- Closes the hollow underside of a drone's left wing and completes its lower surface. Positions in mm: outboard from the aircraft's middle, then aft from the leading edge.
- The wing is hollow between ribs from 126 to 568 outboard; bays are up to 50 wide in their narrower direction. A thumb may press anywhere with 20 N.
- Root rib ends at 110. A motor nacelle covers 173 to 231, back to 45. The aileron's hinge lies at 140 aft, from 323 to 556.
- Aileron servo: case at 325 to 342, 82 to 106 aft. Its arm at 345 swings through the surface over a length of 21, centred 100 aft. The servo and its connector, which lies at 320 to 323, 82 to 92 aft, must be reachable later.
- Spar: 10 mm thick, 66 aft, its underside 1 below the chord plane. Leads about 1 mm thick cross under it at 321.5 and 360.
- Lower surface: chord 221 at the root, 100 from the middle, and 172 at the tip, at 600; 2 % camber, 12 % thick at the root and 9 % at the tip.
- 1,500 a year.

What presses on this cover is a hand, not the air. Bead foam 5 mm thick, glued to every rib, spans the 50 mm bays; whether it stands a 20 N thumb is still to be tested. It is moulded to the wing's lower surface, with edges drafted so that it seats like a plug.

The outline starts 110.2 mm from the middle and runs to 572. It steps back to 46 mm round the nacelle and stops at 120 mm ahead of the aileron, which leaves the wing whole at the hinge.

An opening of about 24 × 39 mm gives access to the servo and its connector under a separate lid, and a slot beside it clears the arm. Left straight, the opening's outboard edge would catch the end of the servo's case by 0.7 mm, over the 7 mm ahead of the slot. A notch out to 342.5 mm, from 81.5 mm aft to the slot, lets the case past with 0.5 mm to spare. Where leads cross the spar, the cover would leave them only about 1 mm. Two shallow grooves, 6 mm wide, lower its inner face to 2 mm under the spar.

The model, in CadQuery:

```python
"""Left wing cover, built as the right one and then mirrored, so that outboard is -x in the result.

y runs aft from the leading edge, z up from the chord plane.
"""

import math
import cadquery as cq

DRAFT, FOAM_DRAFT = 1, 2
WING_SKIN = 5
HALF_SPAN, JOINT_X, RIB_W = 600, 100, 10
WING_X = JOINT_X + RIB_W
ROOT_CHORD, TIP_CHORD = 221, 172
ROOT_THICKNESS, TIP_THICKNESS, CAMBER = 0.12, 0.09, 0.02  # NACA four-digit sections
AFT_THINNING = 0.25  # the cambered ones run out slimmer, as sections for low speeds do
TRAILING_T = 3  # blunt trailing edge
TIP_X = 574
SPAR_Y = 66
CROSSING_Z = -3
COVER_ROOT = WING_X + 0.2
COVER_PLAN = [(COVER_ROOT, 10), (169, 10), (169, 46), (235, 46), (235, 10), (572, 10), (572, 120), (319, 120), (319, 152), (157, 152), (157, 143), (COVER_ROOT, 143)]
SERVO_LEAD_X = 321.5
LIGHT_LEAD_X = 360
SERVO_LID = (317.5, 341, 75.5, 114)  # x0, x1, y0, y1
SERVO_NOTCH = (342.5, 81.5)  # x1, y0; lets the end of the servo's case past, ahead of the arm's slot
AILERON_HORN = (345, 157)
AILERON_SERVO_Y = 100
ARM_SLOT = (3.2, 21)


def rect(z, x0, x1, y0, y1):
    """Rectangular outline at that height."""
    return cq.Workplane("XY", origin=((x0 + x1) / 2, (y0 + y1) / 2, z)).rect(x1 - x0, y1 - y0)


def drafted(outline, depth, draft):
    """Solid that widens from the outline by the draft; a positive depth goes up."""
    near = outline.val()
    far = near.offset2D(abs(depth) * math.tan(math.radians(draft)), "intersection")[0]
    return cq.Workplane(obj=cq.Solid.makeLoft([near, far.translate(cq.Vector(0, 0, depth))], True))


def foil_z(share, side, length, depth):
    """Height of the upper (1) or lower (-1) face at that share of the chord."""
    half = 5 * (0.2969 * share ** 0.5 - 0.126 * share - 0.3516 * share ** 2 + 0.2843 * share ** 3 - 0.1036 * share ** 4)
    half *= 1 - AFT_THINNING * share ** 3
    return 4 * CAMBER * length * share * (1 - share) + side * (half * depth + TRAILING_T / 2 * share ** 4)


def foil_points(length, depth, count=16, crowd=0.9):
    """(y, z) from the upper trailing edge round the nose to the lower one; they crowd at the nose, and at 1 as much at the tail."""
    points = []
    for k in range(-count, count + 1):
        turn = math.pi * k / count
        share = (1 - math.cos(crowd * turn)) / (1 - math.cos(crowd * math.pi))
        points.append((share * length, foil_z(share, 1 if turn < 0 else -1, length, depth)))
    return points


def ring(points, corners=()):
    """Spline through the points, closed by straight lines past the corners."""
    curve = cq.Edge.makeSpline(points, parameters=list(range(len(points))))
    ends = [points[-1], *corners, points[0]]
    return cq.Wire.assembleEdges([curve] + [cq.Edge.makeLine(a, b) for a, b in zip(ends, ends[1:])])


def foil(x):
    return ring([cq.Vector(x, y, z) for y, z in foil_points(*wing_section(x))])


def wing_section(x):
    """Chord and thickness of the wing at x."""
    out = (x - JOINT_X) / (HALF_SPAN - JOINT_X)
    length = ROOT_CHORD + (TIP_CHORD - ROOT_CHORD) * out
    depth = ROOT_THICKNESS * ROOT_CHORD * (1 - out) + TIP_THICKNESS * TIP_CHORD * out
    return length, depth


def skin_z(section, y):
    """Height of the wing's lower face at y."""
    length, depth = section
    return foil_z(y / length, -1, length, depth)


def wing_panel():
    """The straight part of the right wing."""
    return cq.Workplane(obj=cq.Solid.makeLoft([foil(x) for x in (WING_X, (WING_X + TIP_X) / 2, TIP_X)]))


def below_skin(depth):
    """All that lies under the inside of the wing's lower skin."""
    rings = []
    for x in (WING_X - 4, (WING_X + TIP_X) / 2 - 1, TIP_X + 2):
        section, points = wing_section(min(x, TIP_X)), []
        for k in range(13):
            y = 5 + 0.82 * section[0] * (k / 12) ** 1.6
            rate = skin_z(section, y + 0.5) - skin_z(section, y - 0.5)
            points.append(cq.Vector(x, y, skin_z(section, y) + depth * math.hypot(1, rate)))
        rings.append(ring(points, [cq.Vector(x, points[-1].y, -40), cq.Vector(x, points[0].y, -40)]))
    return cq.Workplane(obj=cq.Solid.makeLoft(rings))


def cover_plug(depth):
    """The cover's drafted outline, from below up to that depth under the skin."""
    plan = cq.Workplane("XY", origin=(0, 0, 4)).polyline(COVER_PLAN).close()
    return drafted(plan, -35, DRAFT).intersect(below_skin(depth))


def lid_plug(grow=0, r=2):
    """The drafted outline of the lid under an aileron servo."""
    x0, x1, y0, y1 = SERVO_LID
    inset = r - grow
    outline = rect(4, x0 + inset, x1 - inset, y0 + inset, y1 - inset).offset2D(r)
    return drafted(outline, -35, DRAFT)


def make_right_wing_cover():
    part = wing_panel().intersect(cover_plug(WING_SKIN))
    part = part.cut(lid_plug(0.15))
    arm_slot = rect(4, SERVO_LID[1] - 1, AILERON_HORN[0] + 2.5, AILERON_SERVO_Y - ARM_SLOT[1] / 2, AILERON_SERVO_Y + ARM_SLOT[1] / 2)
    part = part.cut(drafted(arm_slot, -15, DRAFT))
    notch = rect(4, SERVO_LID[1] - 1, SERVO_NOTCH[0], SERVO_NOTCH[1], AILERON_SERVO_Y)
    part = part.cut(drafted(notch, -15, DRAFT))
    for x in (SERVO_LEAD_X, LIGHT_LEAD_X):
        lead = cq.Workplane("XY", origin=(x, SPAR_Y - 3, CROSSING_Z)).rect(6, 28)
        part = part.cut(drafted(lead, 4, FOAM_DRAFT))
    return part


result = make_right_wing_cover().mirror("YZ")
```
